After a hand tool has screwed or carried eight caps, this plate pushes them off its bits. The datum is the middle of the row at the bits' tips.

- Eight bits at 9 mm pitch, 5.8 mm across, widening to 7.5 mm from 14 mm up.
- Caps 8 to 8.8 mm across, held with their tops about 6.5 mm above the tips.
- Four 4 mm rods with M2 threads carry the plate, at (±27, −8) and (±18, 8). Their ends lie 12.5 mm up at rest, and 8 mm lower when pushed.
- Caps in neighbouring rows can stand up to 10.1 mm above the datum. The resting plate must clear them, screws included.
- Force: 40 N in use, and 190 N if the caps jam.
- Must come off with a hex key so that bits can be changed.
- Wiped with disinfectant; 500 a year.

Between the rods' ends and the neighbouring caps there is only 2.4 mm of height. A flat plate of 5052-H32, 2 mm thick, leaves 0.4 mm. It is laser-cut, which makes the eight holes and the outline in one go, and anodised against the disinfectant.

The holes are 6.5 mm. They clear the bits by 0.35 mm all round and still catch the smallest cap on a ledge of 0.75 mm. At the end of the stroke the underside is 2.5 mm above the tips, some 4 mm below where the caps were held.

At 76 × 22 mm the plate takes in the outermost holes and the rods. If the caps jam at 190 N, the moment at the middle is about 430 N mm. Across a hole, 15.5 mm of width remains, which gives 41 MPa with the load spread over all eight. If one middle cap takes it all, the plate sees about 200 MPa, which is near its yield and has to be tested.

The M2 screws are countersunk from below. Their heads are 1.24 mm high and lie flush, so nothing hangs down over the next row.

CAD program (CadQuery, mm):

```python
"""Ejector plate. Its underside is z = 0, which at rest lies 10.5 above the bits' tips."""

import cadquery as cq

PITCH, CHANNELS = 9, 8  # one row of an ANSI/SLAS 96-place rack
ROW = [(k - (CHANNELS - 1) / 2) * PITCH for k in range(CHANNELS)]
EJECTOR_SIZE = (76, 22, 4)
EJECTOR_T = 2
EJECTOR_HOLE = 6.5
ROD_Y = 8
NEAR_RODS = 54
FAR_RODS = 36
SUNK_HEAD = 2.24  # ISO 10642, in diameters
CLEARANCE = {2: 2.2, 2.5: 2.9, 3: 3.4, 4: 4.5, 5: 5.5}

RODS = [(i * NEAR_RODS / 2, -ROD_Y) for i in (-1, 1)] + [(i * FAR_RODS / 2, ROD_Y) for i in (-1, 1)]
SHANKS = [(x, 0) for x in ROW]

length, width, corner = EJECTOR_SIZE

plate = (
    cq.Workplane("XY")
    .box(length, width, EJECTOR_T, centered=(True, True, False))
    .edges("|Z")
    .fillet(corner)
    .faces(">Z")
    .workplane(origin=(0, 0, 0))
    .pushPoints(SHANKS)
    .hole(EJECTOR_HOLE)
)

# the rods' screws are sunk into the underside; YX faces down, with y first
plate = (
    plate.copyWorkplane(cq.Workplane("YX"))
    .pushPoints([(y, x) for x, y in RODS])
    .cskHole(CLEARANCE[2], SUNK_HEAD * 2, 90)
)

result = plate
```
